The shoulder motor of a painting robot stands too far from its reducer's gear to mesh with it. This wheel runs between the two on a fixed axle.

- Axle: 15 mm journal, 24.15 mm long from its shoulder to a clamping washer. Heights count from that shoulder.
- Two sealed ball bearings, 15 × 35 × 11 mm, sit on the axle. Their outer rings turn with the wheel.
- Driver: 28 teeth, 58 mm away, teeth from −2 to 24 mm.
- Driven gear: 98 teeth, 128 mm away, teeth from 0 to 22 mm.
- All teeth: module 2, 20° pressure angle, 0.1 mm backlash.
- Tangential force at each mesh: up to 1.94 kN, in both directions. The two meshes lie 81° apart round the axle.
- Speed up to 3,200 rpm, in oil.
- 400 a year.

Centres of 58 and 128 mm both give a pitch radius of 30 mm, hence 30 teeth. The wheel is 24 mm wide: two 11 mm bearings with a 2 mm shoulder between them. That also covers the driven gear's 22 mm.

The tooth forces add up to about 3.6 kN in the worse direction, or 1.8 kN on each bearing. With a bearing at each end, the wheel can't tip.

The outer rings turn under a steady load and would creep in a loose seat, so the seats are 34.99 mm for a light press. The shoulder between them is bored to 31 mm and bears on the outer rings only. From seat to tooth root there are 10 mm of steel.

Each tooth is loaded on both flanks in every turn, so the wheel is case-hardened 16MnCr5, turned and hobbed. Both seats are ground afterwards in one holding, which keeps the two bearings in line.

CAD program (FreeCAD, mm):

```python
"""Idler gear. The axle's shoulder lies at z = 138, and the brief's heights run from it toward -z."""

import math

import FreeCAD as App
import Part
from FreeCAD import Vector

EDGE = 0.5  # chamfer on turned edges
SEAT = 0.005  # off the radius of a bearing's seat in the wheel, for a light press
PRESSURE_ANGLE = 20
BACKLASH = 0.1  # of a mesh, half of it off each gear's teeth

# Spur teeth between two heights; one tooth points along +x.
MODULE = 2
TEETH = 30
START = 114
END = 138
PITCH_R = MODULE * TEETH / 2
TIP = PITCH_R + MODULE


def cos(angle):
    return math.cos(math.radians(angle))


def sin(angle):
    return math.sin(math.radians(angle))


def tan(angle):
    return math.tan(math.radians(angle))


def polar(r, angle):
    return Vector(r * cos(angle), r * sin(angle), START)


def half_tooth(r):
    """Half the angle that an involute tooth takes up at radius r, in degrees."""
    roll = math.acos(min(1, PITCH_R * cos(PRESSURE_ANGLE) / r))
    at_pitch = (MODULE * math.pi / 2 - BACKLASH / 2) / (2 * PITCH_R)
    return math.degrees(at_pitch + tan(PRESSURE_ANGLE) - math.radians(PRESSURE_ANGLE) - math.tan(roll) + roll)


def cut_teeth(blank):
    """Cuts the tooth spaces into the blank."""
    radii = [PITCH_R + k * MODULE for k in (-1.25, -0.85, -0.45, 0, 0.55, 1.1)]
    flank = [polar(r, half_tooth(r)) for r in radii]
    other = [polar(r, 360 / TEETH - half_tooth(r)) for r in radii]
    curves = []
    for points in (flank, other):
        curve = Part.BSplineCurve()
        curve.interpolate(points)
        curves.append(curve.toShape())
    space = Part.Wire([
        curves[0],
        Part.LineSegment(flank[-1], other[-1]).toShape(),
        curves[1],
        Part.LineSegment(other[0], flank[0]).toShape(),
    ])
    gap = Part.Face(space).extrude(Vector(0, 0, END - START))
    return blank.cut([gap.rotated(Vector(0, 0, 0), Vector(0, 0, 1), 360 * k / TEETH) for k in range(TEETH)])


B6202 = (15, 35, 11)  # bore, outside, width
IDLER_BORE = B6202[1] / 2 - SEAT  # N7, because the outer rings turn
LIP_R = 15.5
LIP_START = START + B6202[2]
LIP_END = END - B6202[2]

# Half section (r, z), with its square outside corners chamfered
IDLER_SECTION = [
    (IDLER_BORE + EDGE, START),
    (TIP - EDGE, START),
    (TIP, START + EDGE),
    (TIP, END - EDGE),
    (TIP - EDGE, END),
    (IDLER_BORE + EDGE, END),
    (IDLER_BORE, END - EDGE),
    (IDLER_BORE, LIP_END),
    (LIP_R + EDGE, LIP_END),
    (LIP_R, LIP_END - EDGE),
    (LIP_R, LIP_START + EDGE),
    (LIP_R + EDGE, LIP_START),
    (IDLER_BORE, LIP_START),
    (IDLER_BORE, START + EDGE),
]

profile = Part.makePolygon([Vector(r, 0, z) for r, z in IDLER_SECTION + IDLER_SECTION[:1]])
blank = Part.Face(profile).revolve(Vector(0, 0, 0), Vector(0, 0, 1), 360)
blank.rotate(Vector(0, 0, 0), Vector(0, 0, 1), 180 / TEETH)  # puts the seam in a tooth space

result = cut_teeth(blank)
Part.show(result)
```
